Please design the cover for the upper back of our humanoid robot, 60 a year, painted to the customer's colour. Coordinates: x forward, y left, z up from the floor.

- The chest frame offers four M3 threads facing back at x = -85, y = ±100, z = 1190 and 1298.
- The front shell meets yours at x = -5. It can take screws there at y = ±146, z = 1217 and y = ±134, z = 1467.
- Two lifting eyes poke out backward at y = ±120, z = 1442. Their rings lie flat, 34 wide and 8 thick, on round collars 18 thick that reach back to x = -89.
- Two 40 mm fans blow out at y = ±42, z = 1384.
- The arm openings run from z = 1238 to 1450 and back to x = -69.
- The neck collar comes out of the top at z = 1466 as an oval, 184 wide, from x = -75 to 71.
- A waist cover begins below z = 1112 at the back and 1170 at the flanks.
- Cables inside reach back to x = -128 at z = 1138. Stay ahead of x = -160.

Indoor use; people lean on it. It must come off backward with the eyes in place.

The surface curves both ways and 60 a year doesn't suit a mould, so I print it in PA12 powder, smooth it and paint it. The wall is 2.5 mm because people lean on it.

The frame's threads lie roughly 30 mm inside the skin. A 10 mm post runs in to each, with a 6.4 mm well down its middle and a 2.5 mm floor, so short M3 screws do and their heads are hidden. Four more wells at the x = -5 edge take the screws that draw the front shell up.

Each lifting eye gets a slot 38 x 21 mm. That leaves 2 mm at each end of the 34 mm ring and 1.5 mm above and below the 18 mm collar, so the shell slides off backward over it. In front of each fan are five slots of 40 x 3.5 mm at a pitch of 7 mm: air passes, fingers don't. The lower edge follows the waist cover and rises at the flanks.

The model, in build123d:

```python
"""Back shell."""

import math
from dataclasses import dataclass, replace
from functools import cache
from build123d import *

X, Y, Z = Vector(1, 0, 0), Vector(0, 1, 0), Vector(0, 0, 1)
HIP_X = -52
WAIST_Z = 1046
SHOULDER_Y = 215
CLEAR = {2: 2.2, 2.5: 2.7, 3: 3.4, 4: 4.5, 5: 5.5, 6: 6.6}  # ISO 273
COUNTERBORE = {2: 4.2, 2.5: 4.8, 3: 6.2, 4: 8, 5: 9.5, 6: 11}
TAPPING_PILOT = 2.3
WALL, SEAM = 2, 0.6  # this shell's wall is 0.5 thicker
POST_D, WELL_D, WELL_FLOOR = 10, 6.4, 2.5  # screw posts in the shells


@dataclass(frozen=True)
class Family:
    """What units with the same motor shaft share."""
    name: str
    bearing: int
    shaft: float
    bearing_d: float
    bearing_w: float
    shaft_bore: float
    tube_d: float
    tube_bore: float
    board_d: float
    board_hole: float
    cavity: float
    board_screw: float
    brake_l: float
    brake_pcd: float
    plug_slot: float  # width of the slot that takes the bus plug
    mouth: float  # radius at which the outward bus sockets open
    wire_z: float  # of the wires in a bus plug, above the board's underside
    lead_pitch: float
    brake_lead_r: float  # where the brake's leads come up to the top of the board

    ledge = property(lambda f: (f.cavity + f.board_d) / 4)  # radius of the board's screws and phase pads
    brake_d = property(lambda f: f.cavity - 1)


MEDIUM = Family("medium", 6802, 15, 24, 5, 11, 10, 8, 45, 10, 35, 2, 7, 28, 12, 20.5, 2.8, 2, 20)
WIDE = replace(MEDIUM, name="wide", cavity=49, brake_pcd=39)  # the brake of the 72 mm units


@dataclass(frozen=True)
class Unit:
    """A rotary unit along z: the output face is z = 0; reducer, motor, brake, encoders and driver follow."""
    od: int
    family: Family
    reducer: str
    ratio: int
    reducer_l: float
    race_l: float  # to the back of the crossed roller bearing
    teeth_d: float
    out_d: float
    out_screw: float
    out_pcd: float
    out_count: int
    stator_d: float
    stack: float
    winding: float
    gap_d: float
    rotor_bore: float
    tie_screw: float
    tie_count: int
    tie_l: float
    lock_l: float  # the screws between the ties, as many again, which clamp output bearing and fixed gear to the housing
    ring: float  # thickness of the frame that holds the case
    disc: float  # thickness of the frame on the output
    wire_slot: float
    brake: bool
    rated: float
    peak: float
    rpm: float
    reducer_g: float
    motor_g: float
    motor_nm: float
    variant: str = ""  # tells its reducer from another of the same size
    wide_brake: bool = False  # wider than the driver, which then stands on a seat on its back

    brake_size = property(lambda u: WIDE if u.wide_brake else u.family)
    tie_pcd = property(lambda u: (u.od + u.stator_d) / 2)
    spot_face = property(lambda u: round(2 * COUNTERBORE[u.tie_screw] + 1.5) / 2)
    stack_z = property(lambda u: u.reducer_l + 2 + u.winding)
    stack_end = property(lambda u: u.stack_z + u.stack)
    cap_z = property(lambda u: u.stack_end + u.winding + 1 + PILOT)
    floor_z = property(lambda u: u.cap_z + PILOT)
    board_z = property(lambda u: u.floor_z + (u.family.brake_l if u.brake else 2) + ENCODER_ROOM)
    mount_z = property(lambda u: u.board_z - PILOT)
    teeth_z = property(lambda u: (u.race_l + 2.5, u.reducer_l - u.family.bearing_w - 0.5))
    disc_r = property(lambda u: u.out_d / 2 + 3)
    roomy = property(lambda u: u.stator_d > u.family.board_d + 12)  # the phase leads come up beside the board
    lead_r = property(lambda u: u.stator_d / 2 - 3.6 if u.roomy else u.family.ledge)
    planetary = property(lambda u: "planetary" in u.reducer)
    rings = property(lambda u: [f"Crossed roller bearing {ring} ring {u.od}{u.variant}" for ring in ("outer", "inner")])
    gears = property(lambda u: [f"{name} {u.od}{u.variant}" for name in (("Ring gear", "Planet carrier", "Sun gear") if u.planetary else ("Circular spline", "Flexspline", "Wave generator"))])


PILOT = 1.5
ENCODER_ROOM = 4.5
U72 = Unit(72, MEDIUM, "strain wave reducer, flat hollow unit 20, 100 to 1, 40 N m", 100, 28, 11, 50.8, 50, 4, 39, 6, 60, 10, 4, 37, 28, 3, 6, 45, 25, 6, 8, 7, True, 36, 80, 40, 560, 160, 0.5, wide_brake=True)
SPINE_PLATE_T = 12
SHOULDER_GAP = 50
CHEST_TOP_Z, CHEST_TOP_T = 1448, 12
YOKE_HALF = 72
SPINE_FOOT = 40
CHEST_BACK, CHEST_FRONT = -85, 75
CHEST_HALF = SHOULDER_Y - SHOULDER_GAP - U72.mount_z - U72.ring  # inside the side plates
FAN = 40
FAN_Y = 42
FAN_Z = 1384
NECK_ROWS = [(1466, -75, 71, -92, 92, 2.2), (1483, -64, 66, -74, 74, 2.1), (1500, -43, 61, -52, 52, 2), (1522, -25, 61, -41, 41, 2), (1555, -14, 70, -40, 40, 2.3), (1580, -12, 80, -42, 42, 2.5), (1606, -12, 84, -44, 44, 2.6)]
TORSO_ROWS = [(1026, -104, 92, -113, 113, 3), (1065, -142, 102, -123, 123, 3), (1100, -146, 109, -128, 128, 2.9), (1153, -142, 119, -138, 138, 2.8), (1244, -131, 133, -157, 157, 2.8), (1320, -122, 136, -168, 168, 2.8),
              (1360, -118, 126, -170, 170, 2.9), (1405, -109, 105, -170, 170, 3.2), (1445, -90, 82, -168, 168, 3.5), (1466, -74, 68, -160, 160, 3.5), (1477, -52, 46, -125, 125, 3)]
ARM_HOLE = [(14, 1450), (38, 1444), (60, 1418), (67, 1370), (63, 1311), (47, 1263), (7, 1238), (-35, 1243), (-60, 1270), (-69, 1319), (-65, 1376), (-51, 1420), (-27, 1447)]  # highest and lowest at the seam, so that front and back shell slide off the liner that fills the opening
FLANK_LINE = [(-170, 1114, 0), (-78, 1108, 22), (-55, 1170, 18), (24, 1170, 18), (44, 1098, 22), (150, 1098, 0)]
TORSO_SPLIT = -5
CHEST_SCREWS = (1190, 1298)  # heights of the back shell's screws
CHEST_TIES = [(TORSO_SPLIT, s * y, z) for s in (-1, 1) for y, z in ((146, 1217), (134, 1467))]
EYE_X, EYE_Y = -70, 120
CUT, KEEP = Mode.SUBTRACT, Mode.INTERSECT
UP = (Align.CENTER, Align.CENTER, Align.MIN)


def outline(corners):
    """A sketch through corners (u, v) or (u, v, radius)."""
    with BuildSketch() as sketch:
        Polygon(*[c[:2] for c in corners], align=None)
        for u, v, radius in (c for c in corners if len(c) > 2 and c[2]):
            fillet(sketch.vertices().sort_by_distance((u, v, 0))[0], radius)
    return sketch.sketch


def curved(points, corners=()):
    """A sketch bounded by a smooth curve, closed on itself or through straight corners."""
    with BuildSketch() as sketch:
        with BuildLine():
            Spline(*points, periodic=not corners)
            if corners:
                Polyline(points[-1], *corners, points[0])
        make_face()
    return sketch.sketch


def oblong(u0, u1, v0, v1, radius=0):
    return outline([(u0, v0, radius), (u1, v0, radius), (u1, v1, radius), (u0, v1, radius)])


def prism(sketch, axis, start, end, mode=Mode.ADD, at=Location()):
    """Extrudes a sketch along "x" (drawn in y, z), "y" (in x, z) or "z" (in x, y) of the frame at."""
    plane, way = {"x": (Plane.YZ, X), "y": (Plane.XZ, Y), "z": (Plane.XY, Z)}[axis]
    extrude(at * Pos(way * start) * plane.location * sketch, end - start, dir=toward(at, way), mode=mode)


def point(frame, at):
    return (frame * Pos(Vector(at))).position


def toward(frame, way):
    return point(frame, way) - frame.position


def rounds(points, way, d, length, mode=Mode.ADD, at=Location()):
    """Cylinders that start at the points and run along way."""
    with Locations(*[at * Plane(p, z_dir=way).location for p in points]):
        Cylinder(d / 2, length, align=UP, mode=mode)


def holes(points, way, d, depth, at=Location()):
    rounds(points, way, d, depth, CUT, at)


def wells(points, way, reach=150):
    """Screw wells in a shell's posts, which stand on the points and run out along way."""
    holes(points, way, CLEAR[3], WELL_FLOOR)
    holes([Vector(p) + way * WELL_FLOOR for p in points], way, WELL_D, reach)


def even(rows, count):
    """Rows at even steps, on curves that pass through the given ones and never overshoot them."""
    steps = [math.hypot(b[0] - a[0], max(abs(v - u) for u, v in zip(a[1:5], b[1:5]))) for a, b in zip(rows, rows[1:])]
    rates = [[(v - u) / h for u, v in zip(a, b)] for a, b, h in zip(rows, rows[1:], steps)]
    slopes = [rates[0], *([2 * p * q / (p + q) if p * q > 0 else 0 for p, q in zip(a, b)] for a, b in zip(rates, rates[1:])), rates[-1]]
    out = []
    for i in range(count):
        s, k = i * sum(steps) / (count - 1), 0
        while k < len(steps) - 1 and s > steps[k]:
            s, k = s - steps[k], k + 1
        t, h = s / steps[k], steps[k]
        out.append([(1 + 2 * t) * (1 - t) ** 2 * a + t * (1 - t) ** 2 * h * p + t * t * (3 - 2 * t) * b + t * t * (t - 1) * h * q for a, b, p, q in zip(rows[k], rows[k + 1], slopes[k], slopes[k + 1])])
    return out


def cross_section(z, back, front, right, left, fullness):
    """A rounded section at height z: fullness 2 is an ellipse, 6 nearly square."""
    points = []
    for k in range(28):
        c, s = math.cos(t := math.pi * (1 + (2 * k + 1) / 28)), math.sin(t)
        r = (abs(c) ** fullness + abs(s) ** fullness) ** (-1 / fullness)
        points.append(Vector((back + front + (front - back) * r * c) / 2, (right + left + (left - right) * r * s) / 2, z))
    return Wire([Edge.make_spline(points, periodic=True, parameters=list(range(29)))])


def skin(rows, wall=0, closed=(False, False), count=18):
    """A smooth solid lofted through rows. With wall: the room inside it, which runs out of the bottom and top unless closed."""
    laid = even(rows, count)
    if wall:
        fine = even(rows, 1500)
        low, high = rows[0][0] + wall * closed[0], rows[-1][0] - wall * closed[1]
        inside = [r for r in fine if low - 1e-6 <= r[0] <= high + 1e-6]
        laid = []
        for row in (inside[round(k * (len(inside) - 1) / (count - 1))] for k in range(count)):
            near = [(r, math.sqrt(wall ** 2 - (r[0] - row[0]) ** 2)) for r in fine if abs(r[0] - row[0]) < wall]
            laid.append([row[0], *(max(r[i] + w for r, w in near) if i % 2 else min(r[i] - w for r, w in near) for i in range(1, 5)), row[5]])
        for end, inner, shut, way in ((laid[0], laid[1], closed[0], -1), (laid[-1], laid[-2], closed[1], 1)):
            share = 0 if shut else way * 0.2 / (end[0] - inner[0])
            end[:5] = [a + (a - b) * share for a, b in zip(end[:5], inner)]
    return Solid.make_loft([cross_section(*row) for row in laid])


def keep_between(axis, start, end):
    prism(oblong(-2000, 2000, -2000, 2000), axis, start, end, KEEP)


def above(line, height=2000):
    """The side view above a line of corners."""
    return outline([*line, (line[-1][0], height), (line[0][0], height)])


def chest_feet(x):
    return [(x, s * (CHEST_HALF + U72.ring / 2), z) for s in (-1, 1) for z in CHEST_SCREWS]


def waist_feet(way):
    return [(HIP_X + YOKE_HALF * way, s * SPINE_PLATE_T / 2, WAIST_Z + SPINE_FOOT - 5) for s in (-1, 1)]


@cache
def torso():
    with BuildPart() as room:
        add(skin(TORSO_ROWS, WALL + 0.5, (False, True), 44))
        holes(chest_feet(CHEST_FRONT), X, POST_D, 150)
        holes(chest_feet(CHEST_BACK), -X, POST_D, 150)
        holes([Vector(p) + X * 14 for p in CHEST_TIES], -X, POST_D, 150)
        for way in (-1, 1):
            holes(waist_feet(way), X * way, POST_D, 150)
    with BuildPart() as shell:
        add(skin(TORSO_ROWS, count=44))
        add(room.part, mode=CUT)
        prism(curved(ARM_HOLE), "y", -200, 200, CUT)
        z, back, front, right, left, fullness = NECK_ROWS[0]
        extrude(Face(cross_section(z - SEAM, back - SEAM, front + SEAM, right - SEAM, left + SEAM, fullness)), 20, dir=Z, mode=CUT)
        wells(waist_feet(1), X)
        wells(chest_feet(CHEST_BACK) + waist_feet(-1) + CHEST_TIES, -X)
        holes(CHEST_TIES, X, TAPPING_PILOT, 8.5)
    return shell.part


with BuildPart() as back:
    add(torso())
    keep_between("x", -200, TORSO_SPLIT)
    prism(above(FLANK_LINE), "y", -200, 200, KEEP)
    z = CHEST_TOP_Z - CHEST_TOP_T / 2
    with BuildSketch() as openings:
        with Locations((-EYE_Y, z), (EYE_Y, z)):
            SlotOverall(38, 21)
        with Locations((-FAN_Y, FAN_Z), (FAN_Y, FAN_Z)):  # air outlets
            with GridLocations(0, 7, 1, 5):
                SlotOverall(FAN, 3.5)
    prism(openings.sketch, "x", -200, EYE_X + 5, CUT)

result = back.part
```
